If a robot's controller fails, its upper arm must be stopped mechanically at 120.5° to either side of upright. A piece on the arm must hit nylon buffers in the shoulder.

Radii are from the swing axis, levels from the arm's end face, outward positive.

- The piece stands on a reducer flange at level −14, between the reducer's body (radius 43) and the outside of its path in the shoulder (radius 61).
- Two of the flange's M5 screws, at radius 48 and 36° apart, can be shared. The flange is 10 thick, and the threads lie below it.
- The arm casting round the flange may be pocketed. It is aluminium A356-T6 and begins at radius 53.8, outside the flange's recess.
- With the arm upright, the buffer faces lie 144.5° either side of the piece's centre line. They are radial, centred at radius 51, from level 1.5 to 13.5.
- The path is clear to level 19.5.
- Force: 4.3 kN at peak torque, 12.5 in a runaway. 50 a year.

The buffers stand at 144.5° and the arm must stop at 120.5°, so the piece reaches 24° to each side of its centre line. Its flanks are radial and meet the buffers flat.

It is a ring sector from radius 43.5 to 60, 27.5 mm high. That brings its top level with the far edge of the buffers. The lower 14 mm sit in a pocket of the arm with 0.03 mm of play a flank. The casting takes the blow, and the two long M5 screws only hold the piece down. Only the outer 6.2 mm of a flank, from radius 53.8 to 60, bear on the casting: 12.5 kN on 6.2 × 14 mm gives 144 MPa, against a yield of 165 or more.

At the arm's face the section is about 670 mm², so 12.5 kN gives 19 MPa in shear. The weak place is beside the screw holes, where only 1.75 mm remains toward the reducer. For that reason I mill it from quenched and tempered 42CrMo4 flat bar and not from aluminium. It is blackened against rust.

The part in CadQuery (millimetres):

```python
"""Stop dog of J2, the upper arm's swing axis.

The swing axis is z, and the piece's centre line is +y. z = 0 is the outer end, at the brief's level 13.5;
z runs inward to the foot on the reducer flange, at z = 27.5 (level -14).
"""

import math
import cadquery as cq


def polar(radius, angle, about=(0, 0)):
    return about[0] + radius * math.cos(math.radians(angle)), about[1] + radius * math.sin(math.radians(angle))


def bolt_circle(pcd, count, start=0, about=(0, 0)):
    return [polar(pcd / 2, start + 360 * k / count, about) for k in range(count)]


SLIP = 0.03  # play of each flank in the arm's pocket, taken off the dog
CLEARANCE = {2.5: 2.9, 3: 3.4, 4: 4.5, 5: 5.5, 6: 6.6, 8: 9}
CUP_25 = {"pcd": 96, "screw": 5, "count": 10}
DOG_RADII, DOG_HALF, DOG_HIGH = (43.5, 60), 24, 27.5  # inside and outside; half its angle


def outline(circles):
    """The closed wire round the circles."""
    normals = [math.atan2(b[1] - a[1], b[0] - a[0]) - math.acos((a[2] - b[2]) / math.dist(a[:2], b[:2])) for a, b in zip(circles, circles[1:] + circles[:1])]
    on = lambda c, angle: (c[0] + c[2] * math.cos(angle), c[1] + c[2] * math.sin(angle))
    wire = cq.Workplane("XY").moveTo(*on(circles[0], normals[-1]))
    for k, c in enumerate(circles):
        start, end = normals[k - 1], normals[k]
        turn = (end - start) % math.tau if c[2] > 0 else -((start - end) % math.tau)
        wire = wire.threePointArc(on(c, start + turn / 2), on(c, end)).lineTo(*on(circles[(k + 1) % len(circles)], end))
    return wire.close()


def off_flank(side, radius, off):
    """A spot so far off the front (1) or rear (-1) flank of the J2 dog."""
    angle = 90 - side * DOG_HALF
    return polar(off, angle - side * 90, polar(radius, angle))


def dog_outline(inner_corner, play=0.0):
    """From the inner end of one flank, round the outside, to that of the other."""
    corners = [(DOG_RADII[0] + inner_corner + 0.1, inner_corner), (DOG_RADII[1] - 3.2, 3.2)]
    front, rear = ([(*off_flank(side, radius, -r - play), r) for radius, r in corners] for side in (1, -1))
    return [*front, (0, 0, DOG_RADII[1]), *rear[::-1]]


J2_FLANGE_BOLTS = bolt_circle(CUP_25["pcd"], CUP_25["count"])
DOG_BOLTS = J2_FLANGE_BOLTS[2:4]

stock = outline([*dog_outline(1, SLIP), (0, 0, -DOG_RADII[0])]).extrude(DOG_HIGH)

# screw holes
result = (
    stock.faces(">Z")
    .workplane(origin=(0, 0, 0))
    .pushPoints(DOG_BOLTS)
    .hole(CLEARANCE[CUP_25["screw"]])
)
```
